In a screwdriving head, the driver floats 12 mm on a slider, pressed down by a spring. This part sits on the slider above the float. It backs the spring, holds the stop screw, ends the float's rise and carries a sensor.

Datum: slider face (y = 0, outward positive), the spring's axis (x = 0, positive to the right as seen from the front), and the top of the float plate when fully raised (z = 0).
- Slider threads M4 at x = 10 and 32, z = 6.
- Spring, 8 mm across, and M5 stop screw inside it: upright at y = 18. Spring force 25 to 48 N.
- The float plate's top edge strikes at z = 0, from x = 7 to 25, y = 13 to 23, with up to 450 N.
- Sensor M5, lying along x at y = 18, z = -10. Its face is at x = 25.5 and its body reaches x = 50.5. It is held by two 2.5 mm nuts.
- Room for the part itself: x from -9 to 41, y to 26, z from -16 to 40.

300 a year.

Four jobs meet within 50 mm and their positions depend on each other, so I make one milled block of 6061 rather than brackets that need setting.

The body is 44 mm wide, 24 mm deep and 12 mm high. Its flat underside at z = 0 is both the spring's seat and the float's upper stop. The stop screw goes into an M5 thread through the full 12 mm.

The 450 N strike, 18 mm out from the slider, tries to lever the block off. Turning about its top edge, 6 mm above the screws, it pulls with 450 × 18 / 6 = 1,350 N, about 1 kN of it on the nearer M4 screw. That is well within a strength class 8.8 screw. Counterbores 4.4 mm deep sink the heads in the front face.

At the right a leg 6 mm thick hangs down to z = -15, with a 5.1 mm hole for the sensor and room for a nut on each side. A 3.2 mm radius eases its inner corner.

The part in build123d (millimetres):

```python
"""Spring lug. Here the spring's axis is at x = -35 and the slider's face at y = -36, with outward towards -y; z is as in the brief."""

from build123d import *

UP = (0, 0, 1)
RIGHT = (1, 0, 0)
FRONT = (0, -1, 0)
PITCH = {3: 0.5, 4: 0.7, 5: 0.8, 6: 1.0, 10: 1.5, 12: 1.5}  # M12 is a fine thread
CLEAR = {3: 3.4, 4: 4.5, 5: 5.5, 6: 6.6}
COUNTERBORE = {3: 6, 4: 8, 5: 10}
GUIDES = {12: dict(high=8, waist=10, pitch=25, top=13, gap=3, wide=27, long=34.7, steel=21.7, holes=(15, 20), deep=3.5),  # miniature profile rails
          15: dict(high=10, waist=12.6, pitch=40, top=16, gap=4, wide=32, long=42.1, steel=26.7, holes=(20, 25), deep=4)}
SLIDER_X = (-34, 3)
SLIDER_T = 20
SLIDER_FACE = -GUIDES[15]["top"] - SLIDER_T
FLOAT_TRAVEL = 12
FLOAT_T = 10
FLOAT_Z = (-36, 57)
FLOAT_Y = SLIDER_FACE - GUIDES[12]["top"] - FLOAT_T / 2
ROD_X = -35
LUG_Z, LUG_H, LUG_D, LUG_SCREWS = FLOAT_Z[1] + FLOAT_TRAVEL, 12, 24, (-25, -3)
SENSOR_Z = FLOAT_Z[1] + 2
SENSOR_LEG = 6


def facing(points, way=UP):
    return [Plane(p, z_dir=way).location for p in points]


def rect(x0, x1, y0, y1, mode=Mode.ADD):
    with Locations(((x0 + x1) / 2, (y0 + y1) / 2)):
        Rectangle(abs(x1 - x0), abs(y1 - y0), mode=mode)


def drilled(points, d, depth, way=UP):
    with Locations(*facing(points, way)):
        Cylinder(d / 2, depth, align=(Align.CENTER, Align.CENTER, Align.MAX), mode=Mode.SUBTRACT)


def counterbored(points, m, depth, way=UP, sink=None):
    drilled(points, CLEAR[m], depth, way)
    drilled(points, COUNTERBORE[m], sink or m + 0.4, way)


def tapped(points, m, depth, way=UP, blind=False):
    """A thread at its major diameter; a blind one is drilled three pitches deeper."""
    drilled(points, m, depth, way)
    if blind:
        drilled(points, m - PITCH[m], depth + 3 * PITCH[m], way)


def near(corners, *points):
    return [corners.sort_by_distance((*p, 0))[0] for p in points]


leg, sensor = SLIDER_X[1] - SENSOR_LEG, SENSOR_Z - LUG_Z
with BuildPart() as lug:
    with BuildSketch(Plane.XZ.offset(-SLIDER_FACE)) as outline:
        rect(ROD_X - 6, SLIDER_X[1], 0, LUG_H)
        rect(leg, SLIDER_X[1], sensor - 5, LUG_H)
        fillet(near(outline.vertices(), (leg, 0)), 3.2)
    extrude(amount=LUG_D)
    counterbored([(x, SLIDER_FACE - LUG_D, LUG_H / 2) for x in LUG_SCREWS], 4, LUG_D, FRONT)
    tapped([(ROD_X, FLOAT_Y, LUG_H)], 5, LUG_H)
    drilled([(SLIDER_X[1], FLOAT_Y, sensor)], 5.1, SENSOR_LEG, RIGHT)

result = lug.part
```
